Sizes in mm, from the motor axis and the bench (y rearward, z up).
- Closes a small centrifuge from below and carries its ballast: three steel plates, each 2.5 thick and 138 g, with Ø6.5 holes at (±34, −32) and (14, 40) for 2.9 x 9.5 screws with 9 x 0.8 washers, and a Ø30 hole round the axis.
- Housing: 2 mm wall, edge at z 7.5, reaching 91.5 forward, 61.5 back, 61 sideways. Its four bosses end at z 34, at (±31, −50) and (±31, 30), for 2.9 x 9.5 screws.
- Release tab: Ø4.8 trunnions, 37 over their ends, at y −71, z 29. Its tail, underside at z 27.6, needs a stop 16 behind the pivot.
- Two lid springs, 4.6 inside, stand at (±51.8, 17) on z 23, in plungers 6.1 inside at that height.
- Four rubber feet: Ø5 stems, 2 mm grip, shoulders at z 1.5.
- Spills arrive below the tab and both springs and must leave.
- 20,000 a year.

Everything here stands up from a floor, so an open-and-shut ABS moulding does it without slides. The floor is 2 mm thick, as the feet's stems ask, and a raised lip nests inside the housing's wall.

Hollow screw wells rise to z 34, so a 9.5 mm screw reaches the housing's bosses. Forks with 5 mm slots and a flared lead-in take the 4.8 mm trunnions as the case closes, and a small cross-shaped post stops the tab's tail. The spring posts are 5.7 mm at the top, to enter the plungers, and end in a point that finds the spring.

The ballast rests on shoulders 1 mm above the floor. Its bosses end 0.6 mm below the top plate's upper face, so the washers clamp steel and not plastic. 2.5 mm sheet may run 0.14 mm thin, which makes 0.42 mm over three plates from one coil: on bosses only 0.3 mm short the washers would then land on plastic and leave the ballast 0.12 mm loose, while these stay 0.18 mm clear of them. Drain slots lie under the tab and beside both spring posts, and five more slots vent the motor.

The part in build123d (millimetres):

```python
"""Base."""

import math
from functools import cache
from build123d import *

WALL, DRAFT = 2, 0.6
PILOT, BOSS_D, CLEAR_D = 2.3, 6, 3.2  # for 2.9 mm thread-forming screws
BASE_Z = 1.5
SEAM_Z = 7.5
NOSE = 0.6  # fullness of the front
SKIRT = ((SEAM_Z, 91.5, 61.5, 61, 0.82), (25, 90.5, 61, 60.5, 0.82), (44, 78.5, 58.5, 59.5, 0.82))
BASE_EDGE = ((BASE_Z, 4.5), (2, 0.7), (SEAM_Z, 0.4))  # height, inset from the seam
LIP_Z, LIP_OUT, LIP_IN = 10, 2.3, 3.8
SLOT_Y = 17
TAB_Y = -71
TAB_Z = 29
TRUNNION_L = 37
FORK_X = 17
FORK_W = 5
TAIL_L = 18
TAIL_T = 2.8
PLUNGER_X = 51.8
PLUNGER_BORE = 6
POST_Z = 23
TOWER_Z, TOWERS = 34, [(x, y) for y in (-50, 30) for x in (-31, 31)]
DRAINS = [(0, -68), *[(s * PLUNGER_X, SLOT_Y + y) for s in (-1, 1) for y in (-6, 6)]]  # under the tab and beside the spring posts
WEIGHTS = 3
WEIGHT_T = 2.5
WEIGHT_Z = 4.5
WEIGHT_SCREWS = ((-34, -32), (34, -32), (14, 40))
FOOT_HOLE = 5
FEET = ((-11, -77), (11, -77), (-38, 41), (38, 41))
WEIGHT_TOP = WEIGHT_Z + WEIGHTS * WEIGHT_T
FLOOR_Z = BASE_Z + WALL


def egg(z, front, back, side, full, inset=0):
    """The control points of a row's four quarters."""
    tips = [Vector(0, back - inset), Vector(inset - side, 0), Vector(0, inset - front), Vector(side - inset, 0)]
    return [[p + Vector(0, 0, z) for p in (a, a + k * b, b + k * a, b)] for a, b, k in zip(tips, tips[1:] + tips[:1], (full, NOSE, NOSE, full))]


def shell(rows, inset=0):
    """A smooth solid from the first row to the last."""
    eggs = [egg(*row, inset) for row in rows]
    sides = [Face.make_bezier_surface(list(quarter)) for quarter in zip(*eggs)]
    ends = [Face(Wire([Edge.make_bezier(*quarter) for quarter in end])) for end in (eggs[0], eggs[-1])]
    return Solid(Shell(sides + ends))


def band(*steps):
    """The seam's outline, faired over (height, inset) steps."""
    _, front, back, side, full = SKIRT[0]
    return shell([(z, front - inset, back - inset, side - inset, full) for z, inset in steps])


def post(x, y, tip, root, size, turn=0, draft=DRAFT):
    """A round or oblong post that has its size at the tip and widens by the draft toward the root."""
    with BuildPart() as part:
        for z, more in ((tip, 0), (root, 2 * abs(root - tip) * math.tan(math.radians(draft)))):
            with BuildSketch(Plane((x, y, z))):
                Rectangle(size[0] + more, size[1] + more, rotation=turn) if isinstance(size, tuple) else Circle((size + more) / 2)
        loft()
    return part.part


@cache
def make_base():
    with BuildPart() as base:
        add(band(*BASE_EDGE))
        add(band((SEAM_Z, LIP_OUT), (LIP_Z, LIP_OUT + 0.3)))
        add(band((FLOOR_Z, LIP_IN + 0.4), (LIP_Z, LIP_IN)), mode=Mode.SUBTRACT)
        for x, y in TOWERS:  # screw wells
            add(post(x, y, TOWER_Z, FLOOR_Z, 10))
            add(post(x, y, TOWER_Z - WALL, BASE_Z, 7), mode=Mode.SUBTRACT)
            with Locations((x, y, TOWER_Z)):
                Hole(CLEAR_D / 2, WALL)
        for s in (-1, 1):  # forks and end stops for the tab's trunnions
            add(post(s * FORK_X, TAB_Y, TAB_Z + 2, FLOOR_Z, (1.4, 9)))
            add(post(s * (FORK_X + 2.5), TAB_Y, TAB_Z + 2, FLOOR_Z, (5, 1.2)))
        with BuildSketch(Plane.YZ):
            with Locations((TAB_Y, TAB_Z + 2)):
                SlotCenterToCenter(4, FORK_W, rotation=90)
        extrude(amount=TRUNNION_L / 2 + 0.2, both=True, mode=Mode.SUBTRACT)
        with BuildSketch(Plane((0, TAB_Y, TAB_Z + 0.3))):  # their lead-in
            Rectangle(TRUNNION_L + 0.4, FORK_W)
        extrude(amount=2, taper=-35, mode=Mode.SUBTRACT)
        for size in ((10, 1.2), (1.2, 5)):  # the tab's tail rests here
            add(post(0, TAB_Y + TAIL_L - 2, TAB_Z - TAIL_T / 2, FLOOR_Z, size))
        for s in (-1, 1):  # the plungers' posts, pointed to find their springs
            add(post(s * PLUNGER_X, SLOT_Y, POST_Z, FLOOR_Z, PLUNGER_BORE - 0.3))
            add(post(s * PLUNGER_X, SLOT_Y, POST_Z + 8, POST_Z, 1.5, draft=9))
            add(post(s * PLUNGER_X, SLOT_Y, POST_Z - WALL, BASE_Z, 3), mode=Mode.SUBTRACT)
        for x, y in WEIGHT_SCREWS:  # shouldered bosses hold the weights clear of the floor
            add([post(x, y, WEIGHT_Z, FLOOR_Z, BOSS_D + 3), post(x, y, WEIGHT_TOP - 0.6, FLOOR_Z, BOSS_D)])  # three thin plates may stack 0.42 low
            add(post(x, y, FLOOR_Z - 0.7, WEIGHT_TOP, PILOT - 0.1, draft=0.5), mode=Mode.SUBTRACT)
        with BuildSketch(Plane.XY.offset(BASE_Z)):
            with Locations(*FEET):
                Circle(FOOT_HOLE / 2)
            with GridLocations(5, 0, 5, 1):  # vents under the motor
                SlotOverall(20, 2, rotation=90)
            with Locations(*DRAINS):
                SlotOverall(6, 3)
        extrude(amount=WALL, mode=Mode.SUBTRACT)
    return base.part


result = make_base()
```
